Two jobs for one piece at the back of an oven rack: stop trays sliding off, and carry the rack's rear on ledges in the oven walls.

Datum is the axis of the rear bar, 6 mm round steel; x is measured from its centre, z up. The rack's side wires are also 6 mm, at the bar's height, with inner faces at x = ±196 and outer faces at ±202. The outermost grid rods have their outer faces at ±176.5; the rods' tops are at z = 5.4. The rods are already in place when this piece goes on, from above.

The ledges' tops are at z = -18 and they reach in to x = ±193.5. As the rack is taken out, a 7 mm thick runner must pass just below each side wire. Trays have sides 15 mm high. Allow 29 N on each ledge, at 250 °C, with food about and damp storage. We need 30,000 a year.

A bridge of 6 mm C9D wire, reckoned as S355, does both jobs in one piece. The rail runs across above the rods, and each leg goes down inside the rear bar and turns outward as a hook under the side wire. Four bends in one plane suit a CNC wire bender.

The rail's axis is at z = 16, so it spans 7.6 to 13.6 mm above the rods and meets a 15 mm tray side. The hooks' undersides are at z = -18, on the ledges, and leave 9 mm below the side wires for the 7 mm runner.

The legs are 368 mm apart at the bar, between outer rod and side wire, and splay 8 degrees. The tips span 401 mm, 1.5 mm inside the rack's width on each side, so they stay off the walls. Tilted, the piece goes in one hook at a time.

One resistance weld per leg, sunk 1.2 mm, holds it. At 29 N the wire sees 29 × 16.5 / 21.2 = 23 MPa. The tips are chamfered 0.3 mm against burrs, and nickel and chromium plating follows welding.

The part in CadQuery (millimetres):

```python
"""Guard rail. A bridge that keeps dishes on; its legs turn out under the frame as hooks, which carry the shelf's rear."""

from math import radians, tan
import cadquery as cq

FRAME_WIRE = 6  # frame and guard rail
SET_DOWN = 0.2  # of the wire's diameter; all of it is drawn in the wire and none in the bar
FLASH = 0.5  # metal squeezed out beside the wire
WIDTH = 404  # over the side wires
GUARD_SPAN = 368  # at the welds
GUARD_RISE = 16
GUARD_SPLAY = 8  # each leg, outward and down
GUARD_R = 8
HOOK_WIDTH = WIDTH - 3  # over the tips, short enough to pass between outer rod and side wire
HOOK_GAP = 9  # clear under the frame: the oven's runner passes through it as the shelf is taken out
TIP_CHAMFER = 0.3  # takes off the burr
HOOK_DROP = HOOK_GAP + FRAME_WIRE
SPLAY = tan(radians(GUARD_SPLAY))
GUARD_Y = FRAME_WIRE - SET_DOWN * FRAME_WIRE
HOOK = [(HOOK_WIDTH / 2, -HOOK_DROP)] + [(GUARD_SPAN / 2 - SPLAY * z, z) for z in (-HOOK_DROP, GUARD_RISE)]
GUARD_PATH = [(-x, GUARD_Y, z) for x, z in HOOK] + [(x, GUARD_Y, z) for x, z in reversed(HOOK)]

middle = cq.Wire.makePolygon([cq.Vector(*p) for p in GUARD_PATH]).fillet(GUARD_R)

guard = (
    cq.Workplane("YZ", origin=GUARD_PATH[0])
    .circle(FRAME_WIRE / 2)
    .sweep(middle)
    .faces("%PLANE")
    .edges()
    .chamfer(TIP_CHAMFER)
)

# At each crossing a collar of flash, and the bar's seat in the wire
collars = (
    cq.Workplane("XY")
    .pushPoints([(x * GUARD_SPAN / 2, FRAME_WIRE / 2 - SET_DOWN * FRAME_WIRE) for x in (-1, 1)])
    .sphere(FRAME_WIRE / 2 + FLASH)
)
bar = cq.Workplane("YZ").circle(FRAME_WIRE / 2).extrude(GUARD_SPAN / 2 + FRAME_WIRE, both=True)

result = guard.union(collars).cut(bar)
```
